A reception robot nods by a servo in its head. This piece passes the torque from the servo's output to a fixed steel cheek on the neck. z counts from the face of the servo's case.

- Output: 25-tooth spline, 5.9 over tips and 5.4 over roots, z = 0.5 to 4, on a shoulder at 0.5, with an M3 thread in the middle. Its screw has a flanged head of 6.9.
- Bearing round the piece: bore 20, z = 0.3 to 4.3. It must slide in by hand, without rattle.
- Cheek: 3 thick, inner face at z = 5, with a 7.5 hole in the middle and four 3.4 holes on a circle of 14. M3 × 6 screws come from its outside.
- Torque 1.3 N m, both ways, for years of short nods.
- Indoors, no upkeep. 40 needed a year.

Torque is small: 1.3 N m over four screws at 7 mm is 46 N each. Fit matters more. The disc is turned to 19.99, so it slides into the 20 mm bearing. In stainless steel it needs no coating, which would eat into that fit.

It fills the height from the servo's shoulder at 0.5 to the cheek at 5. The four M3 threads go right through these 4.5 mm. The screws use 3 mm of them and end 2 mm above the servo's case.

The spline is broached with 0.04 of play and ends at z = 4.2, where the hole opens to 7.5. The central screw's flange sits on that ledge. As the ledge is 0.2 beyond the end of the output, the screw pulls the horn onto its shoulder. The 7.5 opening lines up with the cheek's, so this screw can be reached last. The foot has a 0.4 chamfer to lead it into the bearing.

The model, in OpenSCAD:

```openscad
// Tilt horn.

$fn = 96;
eps = 0.01;

LEAD_IN = 0.4;

// the servo's 25T output: over tips and roots; from its shoulder to its end
SPLINE = [5.9, 5.4];
SPLINE_TEETH = 25;
SPLINE_PLAY = 0.04;
SPLINE_Z = [0.5, 4];

HORN_D = 20;
HORN_H = 5;
HORN_PCD = 14;
HORN_WAY = 7.5;
HORN_FIT = HORN_D - 0.01;  // g6, to slide in its bearing
HORN_FLOOR = SPLINE_Z[1] + 0.2;  // the central screw bears on this floor, clear of the spline's end

// A solid of revolution about z from its half section, in (diameter, z).
module turned(points) {
    rotate_extrude()
        polygon([for (p = points) [p[0] / 2, p[1]]]);
}

function spline_corners(grown = SPLINE_PLAY) =
    let (count = 2 * SPLINE_TEETH)
    [for (k = [0 : count - 1])
        (SPLINE[k % 2] + grown) / 2 * [cos(360 * k / count), sin(360 * k / count)]];

// The servo's teeth; with their play, the broached hole that fits them.
module spline(z0, z1, grown = SPLINE_PLAY) {
    translate([0, 0, z0])
        linear_extrude(height = z1 - z0)
            polygon(spline_corners(grown));
}

// (diameter, z) of the chamfered end that goes into the bearing.
horn_foot = [
    [HORN_FIT - 2 * LEAD_IN, SPLINE_Z[0]],
    [HORN_FIT, SPLINE_Z[0] + LEAD_IN]
];

// Splined on the tilt servo's output, it runs in the bearing round it and takes the cheek's four screws
difference() {
    turned(concat([[0, SPLINE_Z[0]]], horn_foot, [[HORN_FIT, HORN_H], [0, HORN_H]]));

    spline(0, HORN_FLOOR + eps);
    translate([0, 0, HORN_FLOOR])
        cylinder(d = HORN_WAY, h = HORN_H);

    for (a = [45 : 90 : 315])
        rotate([0, 0, a])
            translate([HORN_PCD / 2, 0, 0])
                cylinder(d = 3, h = HORN_H + 1);  // M3
}
```
